- Clamps the inner ring of a leg drive's output bearing, and passes the drive's torque to the link bolted in front. The link takes up to 342 N m.
- Datum: the link's flat face at z = 0; the drive lies at −z.
- Bearing inner ring: bore 70, outside 83.7, front face at z = −3. The fixed outer ring begins at 84.7.
- The gear carrier fills the ring's bore and stops at z = −3.1. It has M6 threads on a 56 mm circle at 30°, 90° and so on, and M3 threads on a 29 mm circle at 60°, 180° and 300°.
- Two 8 mm pins cross from link to carrier on the 56 mm circle, at 60° and 300°.
- A 3 mm encoder spindle lies on the axis, glued into the carrier and ending at z = −3.1. It goes in from the front, once the plate is on.
- The bearing must stay clamped while no link is fitted.
- 400 a year; indoor use.

The carrier stops 0.1 mm short of the ring's face, so a flat plate bears on the ring first and clamps it. At 76 mm across, the plate overlaps the ring by 3 mm all round and stays well inside the fixed ring.

It is turned from 7075 bar, 3 mm thick to fill the space up to the link, then drilled and countersunk. Three countersunk M3 screws hold it while the link is off. Their heads are 1.9 mm deep, so they end flush and the link lies flat.

The six M6 screws pass through plain 6.6 mm holes and clamp link, plate and carrier together. The 8 mm pin holes fit their pins, which take whatever torque the screws' friction doesn't. The 6 mm bore in the middle lets the 3 mm encoder spindle through, with 1.5 mm to spare all round.

The part in build123d (millimetres):

```python
"""Presser plate."""

from dataclasses import dataclass, replace
from math import acos, atan2, copysign, cos, dist, pi, radians, sin
from build123d import *

LEAD = 0.4  # lead-in of bores and spigots
CUT = Mode.SUBTRACT
HERE = Location()


def frame(origin, z, x):
    return Location(Plane(origin, x_dir=x, z_dir=z))


def flip(place):
    """The same place on the robot's right side. A piece that is symmetric about its own XZ plane lies there as its mirror image."""
    p = Plane(place)
    return frame(*(Vector(-v.X, v.Y, v.Z) for v in (p.origin, p.z_dir, p.x_dir)))


def polar(radius, angle):
    return radius * cos(radians(angle)), radius * sin(radians(angle))


def circle_of(d, angles, z=0):
    return [Pos(*polar(d / 2, a), z) for a in angles]


def evenly(count, start=0):
    return [start + 360 * k / count for k in range(count)]


def belt(*wheels):
    """The outline drawn anticlockwise round wheels (u, v, r). A wheel of radius 0 is a corner; one of negative radius presses in from outside."""
    normals = []
    for a, b in zip(wheels, wheels[1:] + wheels[:1]):
        normals.append(atan2(b[1] - a[1], b[0] - a[0]) - acos(max(-1, min(1, (1 + 1e-9) * (a[2] - b[2]) / dist(a[:2], b[:2])))))
    edges = []
    for k, wheel in enumerate(wheels):
        on = lambda w, angle: Vector(w[0] + w[2] * cos(angle), w[1] + w[2] * sin(angle))
        come, go = normals[k - 1], normals[k]
        sweep = copysign((copysign(1, wheel[2]) * (go - come) + 1e-9) % (2 * pi), wheel[2])
        if abs(wheel[2] * sweep) > 1e-4:
            edges.append(Edge.make_three_point_arc(on(wheel, come), on(wheel, come + sweep / 2), on(wheel, go)))
        start, end = on(wheel, go), on(wheels[(k + 1) % len(wheels)], go)
        if (end - start).length > 1e-5:
            edges.append(Edge.make_line(start, end))
    return Face(Wire(edges))


def anticlockwise(points):
    return points if sum(a[0] * b[1] - a[1] * b[0] for a, b in zip(points, points[1:] + points[:1])) >= 0 else points[::-1]


def outline(*corners):
    """A polygon through corners (u, v), or (u, v, r) where they are rounded."""
    corners, wheels = anticlockwise(corners), []
    for k, corner in enumerate(corners):
        r, here = (corner[2] if len(corner) > 2 else 0), Vector(*corner[:2])
        back, ahead = ((Vector(*corners[i % len(corners)][:2]) - here).normalized() for i in (k - 1, k + 1))
        centre = here + (back + ahead).normalized() * (r / sin(acos(back.dot(ahead)) / 2)) if r else here
        wheels.append((centre.X, centre.Y, copysign(r, ahead.cross(back).Z)))
    return belt(*wheels)


def section_of(*corners):
    """A half section in the XZ plane from corners (diameter, z), or (diameter, z, chamfer); a negative chamfer is a radius."""
    points = []
    for k, corner in enumerate(corners):
        here, size = Vector(corner[0] / 2, corner[1]), corner[2] if len(corner) > 2 else 0
        if size > 0:
            for other in corners[k - 1], corners[(k + 1) % len(corners)]:
                points.append(tuple(here + (Vector(other[0] / 2, other[1]) - here).normalized() * size)[:2])
        else:
            points.append((here.X, here.Y, -size))
    return outline(*points).moved(Plane.XZ.location)


def turned(*corners, mode=Mode.ADD, at=HERE):
    revolve(section_of(*corners).moved(at), Axis.Z.located(at), mode=mode)


METRIC = {2: (0.4, 2.4, 3.8, 4.4, 1.5), 2.5: (0.45, 2.9, 4.5, 5, 2), 3: (0.5, 3.4, 5.5, 6, 2.5),
          4: (0.7, 4.5, 7, 7.5, 3), 5: (0.8, 5.5, 8.5, 9, 4), 6: (1, 6.6, 10, 11, 5)}
LENGTHS = 3, 4, 5, 6, 8, 10, 12, 14, 16, 18, 20, 25, 30, 35, 40


@dataclass(frozen=True)
class Screws:
    """Like screws. A seat lies under the head (on top of a sunk or set screw) with z toward the driver; the thread begins a grip below it."""
    kind: str
    d: float
    grip: float
    seats: list
    hold: float = 0  # the most thread that there is room for; twice the diameter if left out

    @property
    def length(self):
        return max(n for n in LENGTHS if n <= self.grip + (self.hold or 2 * self.d) + 1e-6)

    @property
    def name(self):
        return f"{self.kind} screw M{self.d:g}x{self.length}"

    def at(self, place):
        return replace(self, seats=[place * seat for seat in self.seats])

    def both(self):
        """With their twins across x = 0."""
        return replace(self, seats=self.seats + [flip(seat) for seat in self.seats])

    def threads(self):
        """As a bought unit lists its tapped holes."""
        ends = [[list((seat * Pos(0, 0, -z)).position) for z in (self.grip, self.length + 1)] for seat in self.seats]
        return [{"male": False, "d": self.d, "pitch": METRIC[self.d][0], "from": a, "to": b} for a, b in ends]


def pierce(seats, *corners):
    tool = Solid.revolve(section_of(*corners), 360, Axis.Z)
    with Locations(*seats):
        add(tool, mode=CUT)


def clear(screws, above=0.0, past=1.0):
    """Clearance holes, with their countersink, or with a counterbore that reaches so far above the seat."""
    _, hole, _, room, _ = METRIC[screws.d]
    low = [(hole, -screws.grip - past), (0, -screws.grip - past)]
    if screws.kind == "Sunk":
        head = 2.24 * screws.d + 0.04
        pierce(screws.seats, (0, 0.6), (head + 1.2, 0.6), (hole, (hole - head) / 2), *low)
    elif above:
        pierce(screws.seats, (0, above), (room, above), (room, 0), (hole, 0), *low)
    else:
        pierce(screws.seats, (0, 0), (hole, 0), *low)


LEG_OUTPUT = 76  # the carrier's flange and the presser plate, which clamp the bearing's inner ring between them
P_BEARING = -3
RING_NIP = 0.1  # the carrier's journal is so much shorter than the bearing's inner ring, whose width may be 0.075 under size
PRESSER_SCREWS = Screws("Sunk", 3, RING_NIP - P_BEARING, circle_of(29, evenly(3, 60)), 5)


def leg_output_screws(grip):
    """They pass through the presser plate into the carrier."""
    return Screws("Cap", 6, grip - P_BEARING + RING_NIP, circle_of(56, evenly(6, 30), grip))


OUTPUT_PIN, OUTPUT_PIN_LENGTH = 8, 20  # two spring pins clock the output, and take the torque that the screws' friction doesn't
OUTPUT_PINS = circle_of(56, (60, 300), OUTPUT_PIN)


def output_pin_holes(at=HERE):
    pierce([at * pin for pin in OUTPUT_PINS], (0, 5), (OUTPUT_PIN, 5), (OUTPUT_PIN, -OUTPUT_PIN_LENGTH - 0.5), (0, -OUTPUT_PIN_LENGTH - 0.5))


with BuildPart() as plate:
    turned((6, 0), (LEG_OUTPUT, 0, LEAD), (LEG_OUTPUT, P_BEARING), (6, P_BEARING))
    clear(leg_output_screws(0))
    clear(PRESSER_SCREWS)
    output_pin_holes()

result = plate.part
```
